In a rack tray of mild steel, which gets 0.08 mm of powder as its last step, a keystone network coupler needs something to latch on so that its face is flush with the tray's front panel. Taking the panel's front face and the floor's underside as zero, the floor fills heights 0 to 1.5 mm and a top flange 42.2 to 43.7 mm, its rear edge 10 mm back; both may be slotted, but nothing may stand out below or above them. The coupler's nose is 14.5 mm wide with its underside at 17.5 mm, its latch seats 19.5 mm above that, its shoulders are 10 mm behind its face with a 1.8 mm catch in front of them, and plugs push it 30 N either way, indoors, in 3,000 trays a year.

A flat plate standing between floor and flange does this without a bend. It is laser-cut from DC01 steel, tumbled, TIG-welded to the tray at both ends and coated with it.

The catch sets the thickness: 1.2 mm becomes 1.36 mm with powder and leaves 0.44 mm of room in the 1.8 mm. The hole is 14.9 x 19.5 mm, so the nose keeps about 0.24 mm of side play after coating.

At the foot, a tab 16 mm wide and 1.5 mm long fills the floor's thickness and no more. The 26 mm body rests on the floor beside it, which sets the hole's height. The top ends at 43.2 mm, inside the flange.

The 26 mm width leaves 5.55 mm of steel on each side of the hole. With 30 N at the middle of a 41 mm span, the moment is 308 N·mm on 2.66 mm³, or 115 MPa. DC01 may yield from 140 MPa.

The part in FreeCAD (millimetres):

```python
"""Keystone bracket. A flat plate with the keystone hole, lying down; origin at the end of its tab."""

import FreeCAD as App
import Part
from FreeCAD import Vector

T = 1.5
HEIGHT = 43.7
KEY_Z = 17.5
NOSE_W = 14.5
KEY_PLAY = 0.2
KEY_HOLE = (NOSE_W + 2 * KEY_PLAY, 19.5)
BRACKET_W, BRACKET_H = 26, HEIGHT - 0.5  # welded in a notch of the top flange: the brake cannot fold it down from there
BRACKET_T = 1.2  # a keystone latches on a plate of 1.2 to 1.6, powder included
BRACKET_TAB_W = 16

plate = Part.makeBox(BRACKET_W, BRACKET_H - T, BRACKET_T, Vector(-BRACKET_W / 2, T, 0))
tab = Part.makeBox(BRACKET_TAB_W, T, BRACKET_T, Vector(-BRACKET_TAB_W / 2, 0, 0))
key_hole = Part.makeBox(KEY_HOLE[0], KEY_HOLE[1], BRACKET_T + 2, Vector(-KEY_HOLE[0] / 2, KEY_Z, -1))

bracket = plate.fuse(tab).cut(key_hole).removeSplitter()

result = bracket
Part.show(result)
```
